A vehicle's controller board needs a housing inside a steel beam. Cables enter from three sides, and the beam is only dust- and splash-resistant.

Datum: the housing's centre on the mounting wall.
- Board: 174 x 120 x 1.6 mm, screw holes at x = 0 and ±81, y = ±54, for 2.9 mm tapping screws.
- Tapped M6 holes in the wall: x = ±110, y = ±50.
- 15 cable glands M16, nuts 20 mm across flats and 4 mm high: six on each long side, three on the +x end.
- A flat 2 mm lid with a 1.5 mm rubber gasket, held by 4.8 mm tapping screws. The gasket should be squeezed by about a fifth.
- Free room along x: 130 mm to the -x side and 260 mm to the +x side, but the hatch that the housing goes in through, glands and all, ends at x = 128 mm. The beam is 140 mm deep.
- IP54, vibration of a rolling vehicle.
- 40 a year, with no money for a mould.

Forty a year with no mould points to printing, and sintered PA12 powder needs no supports for bosses and side holes. The walls are 4 mm thick, enough to clamp a gland.

The glands set the size. Six at 29 mm pitch leave room for nuts 23 mm over their corners and end 2 mm short of the lid bosses, so the box is 200 mm long. It is 150 mm wide and 58 mm high. Gland holes are 16.4 mm, 30 mm above the base. The board stands on posts, 12 mm above the base, and the nuts clear its top by about 5 mm.

Eight bosses rise 1.2 mm above the rim. The lid seats on them, so there the 1.5 mm gasket is squeezed by a fifth however hard the screws are driven. With bosses at the corners alone, the 2 mm lid would be too limp between them, and the box would miss IP54. Even soft sponge rubber pushes back with about 0.05 MPa, which is 0.2 N/mm where the gasket lies on the 4 mm wall. Half the aluminium lid, 75 x 2 mm with I = 50 mm⁴, would bow by 5 x 0.2 x 184⁴ / (384 x 70 000 x 50) = 0.85 mm between screws, and the squeeze is only 0.3 mm. Across the ends, where half the lid is 100 mm wide and spans 134 mm, the same sum gives 0.18 mm, over half the squeeze. So each long side has a boss at its middle, and each end has one 14.5 mm off its middle. The longest spans are then 92 and 81.5 mm, the lid bows by 0.05 mm at most, and 0.25 mm of squeeze is left all round.

These four bosses start 40 mm above the base, between the gland nuts and 1.5 mm clear of their corners. The height of 58 mm lets their screw holes end blind, so that no water gets in along a thread. Screws 16 mm long hold by 14 mm. The two end bosses overlap the board's edges by 1 mm, so the board goes in tilted, its -x end first.

The lid's designer is asked for four more screw holes, at (0, ±67), (92, 14.5) and (-92, -14.5). The gasket's designer is asked for closed-cell sponge rubber, with an eye round each of these boss tops as at the corners.

Four ears, 4 mm thick, carry the M6 holes outside the sealed space. Over them the box is 241 mm long, within the free room.

The part in CadQuery (millimetres):

```python
"""Control box."""

import cadquery as cq

CLEAR = {3: 3.4, 4: 4.5, 5: 5.5, 6: 6.6, 8: 9, 10: 11, 12: 13.5, 16: 17.5}
BOX_L = 200
BOX_W = 150
BOX_H = 58
BOX_SCREWS = [(x, y) for x in (-110, 110) for y in (-50, 50)]
LID_SCREWS = [(x, y) for x in (-92, 92) for y in (-67, 67)]
EDGE_SCREWS, EDGE_Z = [(0, -67), (0, 67), (-92, -14.5), (92, 14.5)], 40  # their bosses start between the gland nuts
LID_GAP = 1.2
GLANDS, END_GLANDS, GLAND_Z, GLAND_THREAD = [29 * (k - 2.5) for k in range(6)], (-29, 0, 29), 30, 16
BOARD_Z = 12
BOARD_HOLES = [(x, y) for x in (-81, 0, 81) for y in (-54, 54)]


def posts(points, r, height, z=0):
    return cq.Workplane("XY", origin=(0, 0, z)).pushPoints(points).circle(r).extrude(height)


def holes(body, plane, origin, points, d, depth=None):
    return body.copyWorkplane(cq.Workplane(plane, origin=origin)).pushPoints(points).hole(d, depth)


cavity = (
    cq.Workplane("XY", origin=(0, 0, 4))
    .rect(BOX_L - 8, BOX_W - 8)
    .extrude(BOX_H)
    .edges("|Z")
    .fillet(4)
)

box = (
    cq.Workplane("XY")
    .rect(BOX_L, BOX_W)
    .extrude(BOX_H)
    .edges("|Z")
    .fillet(8)
    .cut(cavity)
    .union(posts(LID_SCREWS, 6, BOX_H))
    .union(posts(LID_SCREWS, 4, BOX_H + LID_GAP))  # the lid seats here
    .union(posts(EDGE_SCREWS, 6, BOX_H - EDGE_Z, EDGE_Z))
    .union(posts(EDGE_SCREWS, 4, BOX_H + LID_GAP - EDGE_Z, EDGE_Z))  # and here, so that it stays flat
    .union(posts(BOARD_HOLES, 3.5, BOARD_Z))
    .union(cq.Workplane("XY").pushPoints(BOX_SCREWS).rect(21, 20).extrude(4))
)

box = holes(box, "XY", (0, 0, 4), BOX_SCREWS, CLEAR[6])
box = holes(box, "XY", (0, 0, BOX_H + LID_GAP), LID_SCREWS + EDGE_SCREWS, 3.6, 16)
box = holes(box, "XY", (0, 0, BOARD_Z), BOARD_HOLES, 2.3, 9)
box = holes(box, "XZ", (0, -BOX_W / 2, 0), [(x, GLAND_Z) for x in GLANDS], GLAND_THREAD + 0.4)
box = holes(box, "YZ", (BOX_L / 2, 0, 0), [(y, GLAND_Z) for y in END_GLANDS], GLAND_THREAD + 0.4, 5)

result = box
```
